On top of the robot's head lies a tinted lens plate, 26 x 170 mm with 4 mm corners, whose edges glow from two lamps set in it 60 mm either side of the middle. Design the cap that is bonded on the lens. It hides the lamps from above and surrounds the emergency stop.

The stop's button is centred on the lens. It is 18 mm wide and 55 mm long, along the lens, and its switch has a round flange of 19 mm below. The button's top stands 9 mm above the lens and sinks 3 mm when struck. To release it, a person grips the button by its two ends and pulls, which takes 14 mm of finger room at each end. A palm must be able to strike it from any side. One per robot, 300 a year.

Struck, the button's top is still 6 mm above the lens. A cap 5 mm thick therefore stays 1 mm below it, and a flat palm can always push the button home.

The outline follows the lens, 26 x 170 mm with 4 mm corners, so round the outside only the lens's edge shows and glows. The slot is 83 mm long: the 55 mm button and 14 mm for fingers at each end. It is 20 mm wide, which clears the button by 1 mm a side and lets the 19 mm flange through. That leaves rails of 3 mm beside the button, thin but bonded along their whole length. The solid ends begin 41.5 mm from the middle and cover the lamps.

I rout it from 5 mm ABS sheet; at 300 a year such a flat piece isn't worth a mould. The outer top edge is rounded to 2 mm for hands, and the cap is painted.

The model, in FreeCAD:

```python
"""Crown."""

import FreeCAD as App
import Part
from FreeCAD import Vector

CROWN = (26, 170)
CROWN_CORNER = 4
CROWN_T = 5
CROWN_EDGE = 2
BUTTON = (18, 55, 5)
FINGER_ROOM = 14


def rounded_block(w, h, r, t):
    """A rounded rectangle, t thick, centred on the origin."""
    block = Part.makeBox(w, h, t, Vector(-w / 2, -h / 2, 0))
    corners = [e for e in block.Edges
               if abs(e.Vertexes[0].Z - e.Vertexes[1].Z) > t / 2]
    return block.makeFillet(r, corners)


CROWN_SLOT = (BUTTON[0] + 2, BUTTON[1] + 2 * FINGER_ROOM, 6)

crown = rounded_block(*CROWN, CROWN_CORNER, CROWN_T)
top_edges = [e for e in crown.Edges if e.CenterOfMass.z > CROWN_T - 0.01]
crown = crown.makeFillet(CROWN_EDGE, top_edges)
crown = crown.cut(rounded_block(*CROWN_SLOT, CROWN_T))

result = crown
Part.show(result)
```
